On top of a pipette's finger hook lies a 0.2 mm label, and under it the calibration slider. This part protects both. Users lift it off with a fingernail, without tools, and press it back. A red flag, seen through a hole in the label, must show through it.

Sizes are from the floor and front edge of the recess in the top cap:
- **Recess:** 13.2 × 22.2 mm; front corners rounded 1 mm, rear ones 6 mm.
- **Cap's surface around it:** arched, 1.8 mm above the floor in front, 2.0 mm in the middle, 1.5 mm at the rear. Finish flush.
- **Slots through the floor:** one on each side, 3.6 to 6.55 mm from the centre line, 6.1 to 10.3 mm behind the front edge. Their outer walls end in a catch edge 3 mm below the floor.

It meets only a fingernail's load, ethanol wiping and steam at 121 °C for 20 minutes. Plan for 50,000 a year.

It has to hold itself down, yet come up under a fingernail. Clear medical PP lets label and flag show, stands steam and ethanol, and is flexible enough for moulded snap legs.

The plate is 13 mm wide and rests on the label. Its top follows the cap's arch, so it is 1.3 to 1.8 mm thick.

- **Legs:** one on each side, 0.6 mm thick, with a 0.3 mm barb about 3.2 mm down. The barb overlaps the catch by 0.25 mm, so the leg strains by 1.5 × 0.6 × 0.25/3.2² = 2.2%. The barbs slope both ways, so a pull releases them.
- **Tipping:** the cover lifts at the rear and turns about its front edge, which stands 0.6 mm short of the recess. The legs then swing backward, so they stand forward in their slots, with 0.2 mm in front and 1 mm behind.
- **Nail notch:** 5 mm wide at the rear, open for 1.2 mm and undercut 1.2 mm further, so that the nail gets beneath.

The legs narrow by 3° a side, which lets the mould form the barbs without slides.

The model, in CadQuery:

```python
"""Label cover. z points up and y to the rear; the recess's floor lies at z = 101.1, its front edge at y = 12.2."""

import math

import cadquery as cq

SHUT_OFF = 3  # lean of the edges along which a mould's halves shut on each other
GATE_ROOM = 0.6
PLAY = 0.2  # across a running fit
CAP_TOP = [(-12, 100.8), (8, 103.2), (30, 104.2), (40, 101.6)]
CAP_H = 104
LABEL_Y, LABEL_L, LABEL_W, LABEL_T, LABEL_H, COVER_LEG_Y = 23.3, 22, 13, 0.2, 101.1, 20
COVER_CATCH_H = 98.1
COVER_LEG_T = 0.6
COVER_LEG_W = 3
COVER_BARB = 0.3
NAIL_W = 5
NAIL_H = 101.8
KEY_H = 93.2


def label_outline(h, grow, height):
    return (
        cq.Workplane("XY", origin=(0, LABEL_Y, h))
        .rect(LABEL_W + grow, LABEL_L + grow)
        .extrude(height)
        .edges("|Z and >Y")
        .fillet(6)
        .edges("|Z and <Y")
        .fillet(1)
    )


def crown():
    """What lies under the arched top of the hook."""
    return (
        cq.Workplane("YZ")
        .bezier(CAP_TOP)
        .lineTo(CAP_TOP[-1][0], KEY_H)
        .lineTo(CAP_TOP[0][0], KEY_H)
        .close()
        .extrude(20)
        .mirror("YZ", union=True)
    )


x, under, catch, start, end = LABEL_W / 2, LABEL_H + LABEL_T, COVER_CATCH_H, LABEL_Y - LABEL_L / 2, LABEL_Y + LABEL_L / 2
cover = label_outline(under, 0, CAP_H - LABEL_H).intersect(crown())

# for a fingernail
nail = (
    cq.Workplane("YZ", origin=(-NAIL_W / 2, 0, 0))
    .polyline([(end - 2.4, under), (end - 2.4, NAIL_H), (end - 1.2, NAIL_H), (end - 1.2, CAP_H), (end, CAP_H), (end, under)])
    .close()
    .extrude(NAIL_W)
)
cover = cover.cut(nail)

# room for its gate, and to tip up about its front edge
gate = cq.Workplane("XY", origin=(-x, start, under)).box(
    LABEL_W, GATE_ROOM - PLAY / 2, CAP_H - under, centered=False
)
cover = cover.cut(gate)

# The barbs slope both ways, so that the cover comes off without a tool
leg = [(x - COVER_LEG_T, under), (x, under), (x, catch), (x + COVER_BARB, catch - 0.2), (x + COVER_BARB, catch - 0.35), (x - 0.15, catch - 1), (x - COVER_LEG_T, catch - 1)]
legs = (
    cq.Workplane("XZ", origin=(0, end, 0))
    .polyline(leg)
    .close()
    .extrude(LABEL_L)
    .mirror("YZ", union=True)
)

# the legs narrow toward their tips
tip = catch - 2
root_w = COVER_LEG_W / 2
tip_w = root_w - (under - tip) * math.tan(math.radians(SHUT_OFF))
taper = (
    cq.Workplane("YZ", origin=(-LABEL_W, 0, 0))
    .polyline([(COVER_LEG_Y - root_w, under), (COVER_LEG_Y - tip_w, tip), (COVER_LEG_Y + tip_w, tip), (COVER_LEG_Y + root_w, under)])
    .close()
    .extrude(2 * LABEL_W)
)
cover = cover.union(legs.intersect(taper))

result = cover
```
